The front panel of a button box on a door gripper, worked by the operator's left hand; one per tool, 12 a year. The box is 60 mm wide and 221 mm high, with M3 nuts 23.5 mm to each side of its centreline and 8 mm from its top and bottom. The panel carries a vacuum gauge (42 mm case, 50 mm bezel, 47 mm nut behind), a stop toggle and a grip button with M12 necks, and a release button with an M18 neck and a 24 mm guard ring. The valves behind are 22 mm wide and 24 mm high, with tubes above and below. Three 24 × 14 mm labels are glued on. Fingers press with about 10 N, and the hall is humid.

All that the panel does is hold four instruments in a row, so it is flat 1.5 mm 304 sheet, laser-cut with every hole in one pass. Finger pressure of 10 N is nothing for it over a 60 mm width.

The gauge goes highest, 176 mm above the lower edge, where it is read at a glance and no hand covers it. The toggle follows at 128 mm, the release at 75 and the grip button at 35. The closest pair of valves is thus 40 mm apart, which leaves 16 mm between their bodies for tubes. The labels sit above the gauge, the release and the grip button, clear of the bezel and guard ring. These three alone would leave the stop toggle unmarked, which a stop must not be, so the labels' designer is asked for a fourth, 24 × 10 mm, that reads STOP. It is glued midway in the 15 mm between the gauge's bezel and the toggle's 16 mm ring nut, 2.5 mm clear of each; at the others' height of 14 mm it would have only 0.5 mm. The panel is plain and flat there, and goes into use only with this label on.

The instrument holes are 0.3 mm larger than the necks, and the nuts clamp them. Four 3.4 mm holes take the M3 screws, so the panel comes off with its valves for service. The corners have 2 mm radii.

The model, in FreeCAD:

```python
"""Left face, lying on its back.

Heights run along y and count from the gripper's tilt pivot, so the panel's lower edge is at y = -264.
"""

import FreeCAD as App
import Part
from FreeCAD import Vector

sheet_t = 1.5
clearance = {3: 3.4, 4: 4.5, 5: 5.5, 6: 6.6, 8: 9, 10: 11}
handle_bottom = -268
box_w = 60
box_foot = handle_bottom + 4
left_box_h = 221
box_screw_x = 23.5
box_screw_inset = 8
gauge_z, brake_z, left_release_z, grip_z = -88, -136, -189, -229
gauge_case_d = 42
small_neck = 12
large_neck = 18


def face_screws(z0, z1):
    return [(s * box_screw_x, z) for z in (z0 + box_screw_inset, z1 - box_screw_inset) for s in (-1, 1)]


left_face_screws = face_screws(box_foot, box_foot + left_box_h)


def face(z0, z1, screws, necks):
    plate = Part.makeBox(box_w, z1 - z0, sheet_t, Vector(-box_w / 2, z0, 0))
    corners = [e for e in plate.Edges if e.BoundBox.ZLength > sheet_t / 2]
    plate = plate.makeFillet(2, corners)
    holes = [Part.makeCylinder(d / 2 + 0.15, sheet_t + 2, Vector(0, z, -1)) for z, d in necks]
    holes += [Part.makeCylinder(clearance[3] / 2, sheet_t + 2, Vector(x, z, -1)) for x, z in screws]
    return plate.cut(holes)


necks = [(gauge_z, gauge_case_d), (brake_z, small_neck), (left_release_z, large_neck), (grip_z, small_neck)]

result = face(box_foot, box_foot + left_box_h, left_face_screws, necks)
Part.show(result)
```
